- Seals the joint between a gearbox and its motor adapter against oil, which stands about as high as the motor axis, at up to 0.2 bar.
- Datum: motor axis, x and y in the joint face.
- Both faces are flat and metal, and share the area x −91 to 115.9, y ±72. Four lever slots in the adapter's face, 8 mm wide at x ±72, reach in to y ±68.
- The gearbox opening spans x −62.1 to 95.9 and y ±52, with 14 mm corners.
- M8 screws at (105, ±45), (±38, ±63) and (−78, ±30).
- 8 mm dowels at (105, 0) and (−78, 0). They alone locate the adapter.
- The joint closes to a gap of 0.4 mm, and the gear centres must not shift.
- 1,500 a year.

The joint closes to 0.4 mm, so I take sheet 0.5 mm thick, which is squeezed by a fifth. Nitrile rubber stands the oil, and with aramid fibre in it the sheet does not creep out from under the screws.

A steel-rule die cuts outline, opening and holes in one stroke. The outline stays 1 mm inside the metal faces, so no edge shows when the gasket lies slightly off, except in the four lever slots. There up to 3 mm of sheet lies bare, and the 16 mm between slot and opening still seals. The opening follows the gearbox's own, and no flap hangs into the oil.

All ten holes are 9 mm, for screws and dowels alike. That needs one punch size, and the gasket never bears on the dowels. Between the oil and the nearest hole 4.6 mm of sheet remains, at the x 105 end.

CAD program (build123d, mm):

```python
"""Adapter gasket."""

import math
from build123d import *

SIDES = (1, -1)
CORNERS = [(1, 1), (-1, 1), (-1, -1), (1, -1)]
CLEARANCE = {3: 3.4, 4: 4.5, 5: 5.5, 6: 6.6, 8: 9, 10: 11}
GASKET_T = 0.5
FIRST_MODULE, FIRST_HELIX, INPUT_TEETH, FIRST_TEETH = 1.5, 30, 24, 41
FINAL_MODULE = 2
FINAL_HELIX = 10
FINAL_TEETH = 16
OUTPUT_TEETH = 70
CROSS_ANGLE = 255  # from the output axis to the cross shaft


def pitch_d(module, teeth, helix):
    return module * teeth / math.cos(math.radians(helix))


def polar(radius, angle):
    return radius * math.cos(math.radians(angle)), radius * math.sin(math.radians(angle))


FINAL_CENTRES = pitch_d(FINAL_MODULE, FINAL_TEETH + OUTPUT_TEETH, FINAL_HELIX) / 2
FIRST_CENTRES = pitch_d(FIRST_MODULE, INPUT_TEETH + FIRST_TEETH, FIRST_HELIX) / 2
CROSS_X, CROSS_Y = polar(FINAL_CENTRES, CROSS_ANGLE)
MOTOR_Y = CROSS_Y + FIRST_CENTRES
BOX_Y0 = -144
BOX_HALF = 72
MOUTH_Y0, MOUTH_Y1, MOUTH_HALF, MOUTH_R = -124, 34, 52, 14  # opening toward the motor
COVER_R = 6
ADAPTER_W = 182
EAR_X = MOTOR_Y - BOX_Y0
ADAPTER_SCREW = 8
EAR_SCREWS = [(105, side * 45) for side in SIDES]
SUNK_SCREWS = [(x * 38, y * 63) for x, y in CORNERS] + [(-78, side * 30) for side in SIDES]
ADAPTER_SCREWS = EAR_SCREWS + SUNK_SCREWS
DOWELS = [(105, 0), (-78, 0)]
ADAPTER_GASKET = (1 - ADAPTER_W / 2, EAR_X - 1, 1 - BOX_HALF, BOX_HALF - 1, COVER_R)
ADAPTER_GASKET_OPENING = (MOTOR_Y - MOUTH_Y1, MOTOR_Y - MOUTH_Y0, -MOUTH_HALF, MOUTH_HALF, MOUTH_R)


def panel(x0, x1, y0, y1, radius, plane=Plane.XY):
    with BuildSketch(plane, mode=Mode.PRIVATE) as sketch:
        with Locations(((x0 + x1) / 2, (y0 + y1) / 2)):
            RectangleRounded(x1 - x0, y1 - y0, radius)
    return sketch.sketch


with BuildPart() as gasket:
    extrude(panel(*ADAPTER_GASKET), GASKET_T)
    extrude(panel(*ADAPTER_GASKET_OPENING), GASKET_T, mode=Mode.SUBTRACT)
    with Locations(*ADAPTER_SCREWS, *DOWELS):
        Hole(CLEARANCE[ADAPTER_SCREW] / 2)

result = gasket.part
```
